- Upper deck of a small robot. It carries the battery tray, a servo and the pupils' own soldered circuits.
- Datum: the robot's centre, with x to its left and y to the rear.
- Three M3 posts, 5.5 mm across flats, at (27.4, -41), (-30.5, 38.3) and (34, 38.3).
- Servo body 12.2 wide (x) by 22.8 long (y), centred at (0, -43.5), hanging through the deck. Its ears rest on top, with M2 holes at y = -57.9 and -29.1.
- Battery tray 91.4 by 57.8, centred at (0, 2.7), with M3 holes at (±29.4, 2.7).
- A battery plug of 7.4 by 5.7 mm must pass down on the left, near x = 45.
- At least 100 solder points on a 2.54 mm grid outside the tray.
- Load: 143 g of cells and 100 g of circuits.
- Stay inside a 140 mm circle. Dry rooms.
- 3,000 a year.

The pupils solder on this deck, so it is itself a circuit board: 1.6 mm FR4 with solder pads round holes of 1.0 mm on the 2.54 mm grid. Points too close to a fixing hole are left out. About 130 stay free outside the tray.

A 122 mm disc holds everything inside the 140 mm circle. Of the fixing points that the neighbours set, the servo's front screw is the tightest, with 1.9 mm of board between its hole and the rim. The servo window is 12.7 by 23.8 mm, which gives the body 0.5 mm across and 1.0 mm along. A slot 2.4 mm wide runs through it to take both ear screws.

The slot on the left is 6.8 by 40.8 mm, so the plug goes through on its narrow side. The tray later covers about half its width, so the plug must go through first. An equal slot on the right, curved slots near the rim and further holes are spare.

The part in build123d (millimetres):

```python
"""Deck."""

from math import dist, radians, tan
from build123d import *

SIDES = (-1, 1)
GRID = 2.54
M2_HOLE, M3_HOLE = 2.4, 3.2
DISC_D, BOARD_T, ROUTER_R = 122, 1.6, 0.6
POST_AF = 5.5
TALL_POSTS = [(27.4, -41), (-30.5, 38.3), (34, 38.3)]  # go on to the deck
DECK_PAIRS = [(58.2, -1.2), (42, -33.9), (36.7, -43.6), (21.3, -33.8), (21.5, 22.8), (24.1, 28.2), (42.2, 32), (37, 41.9),
              (18.9, 48.6), (12.3, 48.6), (8.4, 48.6)]
DECK_SINGLES = [(-24.4, -30.3), (-29.4, -30.7), (24, -28.9), (30.6, -43.2), (-34, 27.4), (13.7, 20.2)]
DECK_WIDE, DECK_WIDE_D = [(-26.5, -51.4), (-13.1, 8.6), (31.6, 27.4)], 3.8
DECK_SLOT_X, DECK_SLOT_Y, DECK_SLOT_W, DECK_SLOT_L = 45.4, -4.7, 6.8, 40.8
ARC_SLOT_R, ARC_SLOT_SPAN = 56.4, 10
ARC_SLOTS = [(16.2, 4), (149.8, 3.2)]  # degrees from straight ahead, width
PAD_D, PAD_HOLE, PAD_FIRST_Y = 2.1, 1, -49.6
PAD_BANDS = [(1, 4, 7), (8, 4, 8), (1, 4, 15), (19, 0, 15), (3, 0, 8), (1, 0, 10), (4, 5, 10)]  # rows, first and last column from the middle
TRAY_Y = 2.7
TRAY_SCREW_X = 29.4
PAN_Y = -38.2
SERVO_L = 22.8
SERVO_W = 12.2
SERVO_AXIS = 6.1
SERVO_HOLES = 28.8
SERVO_PLAY = 0.5
SERVO_MID = SERVO_AXIS - SERVO_L / 2


def mirrored(points):
    return [(s * x, y) for x, y in points for s in SIDES]


def deck_holes():
    return [*TALL_POSTS, *mirrored([*DECK_PAIRS, (TRAY_SCREW_X, TRAY_Y)]), *DECK_SINGLES]


def deck_pads():
    """The prototyping field: a grid that keeps clear of the fixing holes."""
    bands = [(first, last) for rows, first, last in PAD_BANDS for _ in range(rows)]
    grid = [(i * GRID, PAD_FIRST_Y + k * GRID) for k, (first, last) in enumerate(bands) for i in range(-last, last + 1) if abs(i) >= first]
    clear = [(p, M3_HOLE / 2 + 0.5) for p in deck_holes()] + [(p, DECK_WIDE_D / 2 + 0.8) for p in DECK_WIDE]
    clear += [(p, POST_AF / 2 + 0.6) for p in mirrored([(TRAY_SCREW_X, TRAY_Y)])]
    return [p for p in grid if all(dist(p, q) > r + PAD_D / 2 for q, r in clear)]


def arc_slot(width):
    """A curved slot at the deck's rim, straight ahead."""
    with BuildSketch() as slot:
        Circle(ARC_SLOT_R + width / 2)
        Circle(ARC_SLOT_R - width / 2, mode=Mode.SUBTRACT)
        spread = DISC_D * tan(radians(ARC_SLOT_SPAN / 2))
        Polygon((0, 0), (-spread, -DISC_D), (spread, -DISC_D), align=None, mode=Mode.INTERSECT)
        fillet(slot.vertices(), ROUTER_R)
    return slot.sketch


with BuildPart() as deck:
    with BuildSketch(mode=Mode.PRIVATE) as outline:
        Circle(DISC_D / 2)
        with Locations((0, PAN_Y + SERVO_MID)):
            RectangleRounded(SERVO_W + SERVO_PLAY, SERVO_L + 2 * SERVO_PLAY, ROUTER_R, mode=Mode.SUBTRACT)
            SlotCenterToCenter(SERVO_HOLES, M2_HOLE, rotation=90, mode=Mode.SUBTRACT)
        with Locations(*mirrored([(DECK_SLOT_X, DECK_SLOT_Y)])):
            RectangleRounded(DECK_SLOT_W, DECK_SLOT_L, ROUTER_R, mode=Mode.SUBTRACT)
        for angle, width in ARC_SLOTS:
            for side in SIDES:
                add(arc_slot(width), rotation=side * angle, mode=Mode.SUBTRACT)
        with Locations(*deck_holes()):
            Circle(M3_HOLE / 2, mode=Mode.SUBTRACT)
        with Locations(*DECK_WIDE):
            Circle(DECK_WIDE_D / 2, mode=Mode.SUBTRACT)
    blank = outline.face()
    field = [Wire.make_circle(PAD_HOLE / 2, Plane((x, y, 0))) for x, y in deck_pads()]
    extrude(Face(blank.outer_wire(), [*blank.inner_wires(), *field]), amount=BOARD_T, dir=(0, 0, 1), clean=False)

result = deck.part
```
